A post holds the top deck of a small quadcopter 20 mm above the plate that clamps its front arms. From below, the arm's M2 root screw enters the post by 4 mm; from above, the deck's M2 screw enters it by 4 mm. Both are tightened to 0.3 N·m. In flight the arm adds at most about 48 N to the lower screw's pull, and the deck may press down with 15 N. It is used in the open air, and 3,000 a year are wanted, as light as is sensible.

The screws load this post much harder than the flight does. At 0.3 N·m an M2 screw pulls with about 0.3 / (0.2 × 0.002) = 750 N. A round post of 4 mm with a 2 mm thread has 9.4 mm² left, so it sees 80 MPa there. Its end faces see more: the chamfer leaves them 3.4 mm across, and they bear round the plates' 2.2 mm screw holes, so 5.3 mm² carries the pull at about 142 MPa. 6061-T6 yields near 275 MPa, about 1.9 times that.

It is turned to 4 mm across, cut to 20 mm and tapped M2 from both ends. Each thread is 6 mm deep, so a screw that enters 4 mm has 2 mm to spare and clamps before it bottoms. The middle 8 mm stays solid.

A chamfer of 0.3 mm on each end keeps burrs off the faces that set the height. Black anodising protects the surface.

The model, in build123d:

```python
"""Short standoff."""

from build123d import *

LOW = (Align.CENTER, Align.CENTER, Align.MIN)
HIGH = (Align.CENTER, Align.CENTER, Align.MAX)
M2 = 2
SHORT_STANDOFF = 20
STANDOFF_D = 4
STANDOFF_THREAD = 6
LEAD_IN = 0.3
length = SHORT_STANDOFF

with BuildPart() as part:
    Cylinder(STANDOFF_D / 2, length, align=LOW)
    chamfer(part.edges().filter_by(GeomType.CIRCLE), LEAD_IN)
    Cylinder(M2 / 2, STANDOFF_THREAD, align=LOW, mode=Mode.SUBTRACT)
    with Locations((0, 0, length)):
        Cylinder(M2 / 2, STANDOFF_THREAD, align=HIGH, mode=Mode.SUBTRACT)

result = part.part
```
